This part covers the outer side of an exoskeleton's right lower leg. Positions are in mm from the knee axis; h is height above the shank head's outer face.

- Shank head: M4 threads 6 rearward, 90 down, and 16 forward, 116 down.
- Knee drum: 114 across, on the axis.
- Thigh housing: half-depth 35 at 46 from the axis, 39 at 120. It folds back by 120°.
- Length collar: its lugs reach h 13. It slides between 148 and 324 down, and its lever, on the rear, must stay reachable.
- Ankle block: 70 wide, up to h 5. It rises to 284 down at the shortest setting.
- Shin bracket: with the shank head's ledge under it, it passes below the front wall between 112 and 146 down, up to h -10.
- Sole sensor's lead: 3 across. It runs up inside the rear, under h 1, and leaves behind the drum.
- Room: 50 to front and rear, h 30.
- Kicks, disinfectant. 100 a year.

A long shell with openings on three sides and sunk bosses would need a costly mould, so it is printed in PA12 powder and painted. Walls are 2.5 mm, and the face is crowned.

The top is cut to 117 mm round the knee axis, 1.5 mm clear of the drum. Behind it the edge slants down and then crosses the rear wall level, which makes way for the folded thigh. At the full 120° the thigh housing comes nearest where the slant meets the round cut, and 2 mm is left there. With the slant 2° further back about the knee axis it would be only 0.2 mm, less than two printed and painted covers hold.

Two 13 mm bosses stand on the shank head. Ribs tie them to the side walls, and the screw heads lie sunk in them.

The rear wall is open up to h 14.5, from 146 mm down to the lower end, for the lever at every length. An opening in the bottom, 72 mm wide and up to h 6, lets the ankle block in with 1 mm a side.

Along the middle, from 203 mm down, runs a 4 mm rib whose edge is 1 mm above the collar's lugs. Where the collar stands under it, a kick lands on the collar. The rib's top ends within the face's wall, at h 21 and, from 295 mm down, at h 19. The face falls to h 19.5 at the lower end, so a rib at h 21 throughout would break out of it by up to 1.5 mm over the lowest 45 mm or so. A round blister, 28 mm across, stands on the face.

CAD program (CadQuery, mm):

```python
"""Right shank cover. X runs forward, Y up and Z outward from the knee axis; Z 0 is at h 2.
It is drawn as the left cover, with X rearward, and then mirrored."""

from math import cos, radians, sin
import cadquery as cq

CLEAR = {3: 3.4, 4: 4.5, 5: 5.5, 6: 6.6, 8: 9.0}
WALL = 2.5
DRUM_R = 57
SHANK_Z = -17
BLOCK_T = 30
COLLAR_TOP = -188
JAW_L = 20
SHANK_COVER = [(-347, 39, 27), (-250, 40, 30), (-140, 40, 31), (-48, 35, 29)]
SHANK_COVER_Z, SHANK_RIB_Z, SHANK_COVER_SCREWS = -9.5, 12, ((6, -90), (-16, -116))
FOLD_ANGLE, FOLD_REACH = 291, 89  # the shank cover's slanted edge behind the knee
BLISTER_D, BLISTER_Y, BLISTER_TOP = 28, -189, 24


def polar(radius, angle):
    return radius * cos(radians(angle)), radius * sin(radians(angle))


def block(xs, ys, zs):
    """A box between limits."""
    (x0, x1), (y0, y1), (z0, z1) = sorted(xs), sorted(ys), sorted(zs)
    return cq.Workplane("XY").box(x1 - x0, y1 - y0, z1 - z0, centered=False).translate((x0, y0, z0))


def span(width, middle=0):
    return middle - width / 2, middle + width / 2


def boss(d, z0, z1, spots=((0, 0),)):
    return cq.Workplane("XY").workplane(offset=z0).pushPoints(spots).circle(d / 2).extrude(z1 - z0)


def crowned(rows, z, wall=0):
    """A leg cover's body along Y: upright sides, small corners and a crowned face. With a wall, that of its inside."""
    wires = []
    for y, half, thickness in rows:
        half, top, rim = half - wall, thickness - wall, -1 if wall else 0
        section = (
            cq.Workplane("XY")
            .moveTo(-half, top - 4)
            .lineTo(-half, rim)
            .lineTo(half, rim)
            .lineTo(half, top - 4)
            .threePointArc((0, top), (-half, top - 4))
            .close()
        )
        wire = section.val().fillet2D(5 - wall, section.vertices(">Y").vals())
        wires.append(wire.moved(cq.Location(cq.Plane((0, y, z), (1, 0, 0), (0, -1, 0)))))
    return cq.Workplane(obj=cq.Solid.makeLoft(wires))


def leg_cover(rows, z, seat, screws):
    """A cover that is open toward the leg, with sunk screw bosses that stand on the seat."""
    inside = [(rows[0][0] + WALL, *rows[0][1:]), *rows[1:-1], (rows[-1][0] + 1, *rows[-1][1:])]
    room = crowned(inside, z, WALL).cut(boss(13, seat, 60, screws))
    return (
        crowned(rows, z)
        .cut(room)
        .cut(boss(CLEAR[4], seat - 1, 60, screws))
        .cut(boss(8.4, seat + 4, 60, screws))
    )


DOG_Y = COLLAR_TOP - JAW_L / 2

cover = (
    leg_cover(SHANK_COVER, SHANK_COVER_Z, SHANK_Z + BLOCK_T / 2, SHANK_COVER_SCREWS)
    .union(boss(BLISTER_D, BLISTER_TOP - 2 * WALL, BLISTER_TOP, [(0, BLISTER_Y)]))
    .edges(">Z")
    .fillet(1)
    .cut(boss(BLISTER_D - 2 * WALL, 0, BLISTER_TOP - WALL, [(0, BLISTER_Y)]))
)

for x, y in SHANK_COVER_SCREWS:  # ribs from the bosses to the walls
    for ends in ((-37.5, x - 5.5), (x + 5.5, 37.5)):
        cover = cover.union(block(ends, span(WALL, y), (0, 14)))

for low, high, top in ((SHANK_COVER[0][0] + 1, -295, 17), (-295, BLISTER_Y - BLISTER_D / 2, 19)):  # the top stays within the falling face
    cover = cover.union(block(span(4), (low, high), (SHANK_RIB_Z, top)))  # takes kicks to the collar, where that stands under it

x, y = polar(FOLD_REACH, FOLD_ANGLE)  # clears the thigh cover when the knee is folded, and crosses the rear wall squarely
fold = (
    cq.Workplane("XY")
    .workplane(offset=-20)
    .polyline([(0, 0), (x, y), (60, y), (60, 0)])
    .close()
    .extrude(70)
    .edges(cq.selectors.NearestToPointSelector((x, y, 15)))
    .fillet(2)
)

cover = (
    cover.cut(boss(2 * DRUM_R + 3, -20, 50))
    .cut(fold)
    .cut(block((18, 50), (SHANK_COVER[0][0] - 1, DOG_Y + 52), (-20, 12.5)))  # the lever's way
    .cut(block(span(72), span(10, SHANK_COVER[0][0]), (-20, 4)))  # the ankle's way
)

result = cover.mirror("YZ")
```
